- The back and sloping desk of a free-standing operator console, down to the top of its front.
- Datum: outer face of the near side wall, outer face of the back, floor. The base starts 10 mm up.
- Side walls: 2 mm steel, 670 mm over their outsides; the shell fits between them.
- Front wall: 4 mm steel, 339 to 343 mm from the back, top at 890 mm.
- Desk positions, given as distance down the slope from its top edge / distance from the near side:
  - touch panel at 250 / 240 mm, body 136 x 190 mm, four M4 screws on 152 x 206 mm;
  - 22 mm operators at 260 and 380 mm down, each at 440, 500 and 580 mm.
- A ventilation grille of 460 x 64 mm lies inside the back, centred 430 mm from the near side and 152 mm up. It needs a 10 mm lap.
- Operators lean on it. Ten a year.

Back, desk, front lip and knee can be one sheet, which leaves no seam between them where dust or coffee could enter. The seams along the two side walls, on the front wall's top edge and at the base remain, and must be welded without gaps. I laser-cut it from 2 mm DC01 and bend it three times with a 2 mm inside radius. It is 666 mm wide, to fit between the side walls.

The back rises to 1,140 mm, a height for standing work. The desk falls at 18° and reaches 470 mm forward, 494 mm along the slope, so the lowest operators at 380 mm keep well clear of the bend. A lip of about 97 mm hides the wiring. The knee then runs back and lands on the front wall's top edge.

The touch panel gets a 138 x 192 mm cut-out, the operators 22.5 mm holes. The back slot is 440 x 44 mm, which leaves the grille its lap. Cut edges, except those of the round holes, are broken by 0.3 mm.

The model, in build123d:

```python
"""Console shell."""

import math
from build123d import *

X, Y, Z = Vector(1, 0, 0), Vector(0, 1, 0), Vector(0, 0, 1)
BOTH = (-1, 1)
EDGE_BREAK = 0.3  # on the cut edges that a hand meets
CONSOLE_W = 670
CONSOLE_D = 345
CONSOLE_H = 1140
CONSOLE_T = 2
DESK_D = 470
DESK_SLOPE = 18
DESK_UNDER = 890
FOOT_H = 10
FRONT_T = 4
CONSOLE_INNER, FRONT_X = CONSOLE_W - 2 * CONSOLE_T, CONSOLE_D - CONSOLE_T - FRONT_T
DESK_EDGE = CONSOLE_H - DESK_D * math.tan(math.radians(DESK_SLOPE))
SHELL_LINE = [(0, FOOT_H), (0, CONSOLE_H), (DESK_D, DESK_EDGE), (DESK_D, DESK_UNDER), (FRONT_X, DESK_UNDER)]
BACK_SLOT_Y, BACK_SLOT_Z, BACK_SLOT_L, BACK_SLOT_H = 430, 152, 440, 44
HMI_AT, HMI_CUT, HMI_SCREWS = (250, 240), (138, 192), (152, 206)  # down the desk, along it
BUTTONS = {"Stop button": (380, 580), "Start button": (380, 500), "Reset button": (380, 440), "Key switch": (260, 500), "Emission lamp": (260, 440), "Isolator": (260, 580)}
BUTTON_AT, BUTTON_HOLE = list(BUTTONS.values()), 22.5
CLEAR = {3: 3.4, 4: 4.5, 5: 5.5, 6: 6.6, 8: 9, 10: 11}
DESK = Plane((0, 0, CONSOLE_H), x_dir=Vector(1, 0, 0).rotate(Axis.Y, DESK_SLOPE), z_dir=Z.rotate(Axis.Y, DESK_SLOPE))
HMI_HOLES = [(HMI_AT[0] + a * HMI_SCREWS[0] / 2, HMI_AT[1] + b * HMI_SCREWS[1] / 2) for a in BOTH for b in BOTH]
DESK_CUTS = [*[(x, y, CLEAR[4]) for x, y in HMI_HOLES], (*HMI_AT, *HMI_CUT, 3), *[(x, y, BUTTON_HOLE) for x, y in BUTTON_AT]]


def flat(edge, cuts=()):
    """A sketch of one outline, a shape or a list of corners, less its cut-outs."""
    with BuildSketch() as sketch:
        for shape, mode in [(edge, Mode.ADD), *[(cut, Mode.SUBTRACT) for cut in cuts]]:
            if isinstance(shape, list):
                add(outline(shape), mode=mode)
                continue
            with Locations(shape[:2]):
                if len(shape) == 3:
                    Circle(shape[2] / 2, mode=mode)
                else:
                    RectangleRounded(*shape[2:], mode=mode)
    return sketch.sketch


def outline(points):
    """A sketch through corners (x, y) or, rounded, (x, y, radius)."""
    with BuildSketch() as sketch:
        with BuildLine():
            Polyline(*[p[:2] for p in points], close=True)
        make_face()
        for x, y, radius in (p for p in points if len(p) == 3):
            fillet(sketch.vertices().sort_by_distance((x, y))[0], radius)
    return sketch.sketch


def bent_rims(part, thickness):
    """The cut edges on both sides of a bent sheet: its openings and its outline, without the round holes."""
    across = part.edges().filter_by(lambda edge: math.isclose(edge.length, thickness, abs_tol=0.001))
    cut_faces = part.faces().filter_by(lambda face: any(edge in across for edge in face.edges()))
    return [edge for edge in cut_faces.edges() if edge not in across and not edge.is_closed]


with BuildPart() as part:
    with BuildSketch(Plane.XZ.offset(-CONSOLE_T)):
        with BuildLine():
            FilletPolyline(*SHELL_LINE, radius=2 * CONSOLE_T)
            offset(amount=CONSOLE_T, side=Side.RIGHT)
        make_face()
        with Locations((0, FOOT_H)):
            Rectangle(4 * CONSOLE_T, 2 * CONSOLE_T, align=(Align.CENTER, Align.MAX), mode=Mode.SUBTRACT)
    extrude(amount=CONSOLE_INNER, dir=Y)
    extrude(Plane.YZ * flat((BACK_SLOT_Y, BACK_SLOT_Z, BACK_SLOT_L, BACK_SLOT_H, 10)), CONSOLE_T, dir=X, mode=Mode.SUBTRACT)
    for cut in DESK_CUTS:
        extrude(DESK * flat(cut), CONSOLE_T, dir=-DESK.z_dir, mode=Mode.SUBTRACT)
    chamfer(bent_rims(part, CONSOLE_T), EDGE_BREAK)

result = part.part
```
